One end of a hydraulic cylinder on a crawler must be closed for good against 220 bar and joined to its pin eye. From the barrel's end face, the tube is 60 mm outside with a 50.6 mm recess 10 mm deep, and its outer edge is bevelled from 52 mm diameter at the face; the piston comes to rest 4 mm inside. The eye is a 50 mm round with a 16 mm socket, 5 mm deep, and its nearest point lies 6 mm behind the face. The cylinder works outdoors, and 240 closures a year are needed.

At the end of the outward stroke the full pressure tries to part barrel and closure: 22 MPa on a 50.6 mm circle is 44 kN. A weld carries this without thread or seal, so the cap is turned from weldable S355.

Its rim is bevelled to meet the barrel's bevel, and together they form a V down to 52 mm diameter. The weld then has an area of about 700 mm² and sees 63 MPa. A spigot of 50.44 mm reaches 4 mm into the recess. It centres the cap, backs the root of the weld and gives the piston its stop.

On the other face a small spigot, 15.8 mm in diameter and 4.5 mm long, sets the eye on the cylinder's axis for welding. Between the spigots the disc is 6 mm thick, 10 mm with the inner one. All of it is plain turning from two sides.

The part in CadQuery (millimetres):

```python
"""Barrel cap. z runs into the barrel from the disc's face on the eye's side; the barrel's end face is at z = 6."""

import cadquery as cq

BORE = 50
BARREL_D = 60
EYE_SOCKET_D = 16
EYE_SOCKET_L = 5
CAP_T = 6
CAP_SPIGOT_L = 4
HONING_RELIEF = (0, CAP_SPIGOT_L + 6, BORE + 0.6)  # seats the cap, and lets the stones run out in front of it
SEAM_ROOT_R, CAP_SPIGOT_R = BARREL_D / 2 - 4, HONING_RELIEF[2] / 2 - 0.08  # the cap's V seam, backed by its spigot
EYE_SPIGOT_R, EYE_SPIGOT_L = EYE_SOCKET_D / 2 - 0.1, EYE_SOCKET_L - 0.5
CAP_OUTSIDE = [(EYE_SPIGOT_R - 0.5, -EYE_SPIGOT_L), (EYE_SPIGOT_R, 0.5 - EYE_SPIGOT_L), (EYE_SPIGOT_R, 0), (BARREL_D / 2 - 1.5, 0), (BARREL_D / 2 - 0.5, 1),
               (BARREL_D / 2 - 0.5, CAP_T - 2.5), (SEAM_ROOT_R, CAP_T), (CAP_SPIGOT_R, CAP_T),
               (CAP_SPIGOT_R, CAP_T + CAP_SPIGOT_L - 0.5), (CAP_SPIGOT_R - 0.5, CAP_T + CAP_SPIGOT_L)]

cap = (
    cq.Workplane("XZ")
    .polyline([(0, -EYE_SPIGOT_L), *CAP_OUTSIDE, (0, CAP_T + CAP_SPIGOT_L)])
    .close()
    .revolve(360, (0, 0), (0, 1))
)

result = cap
```
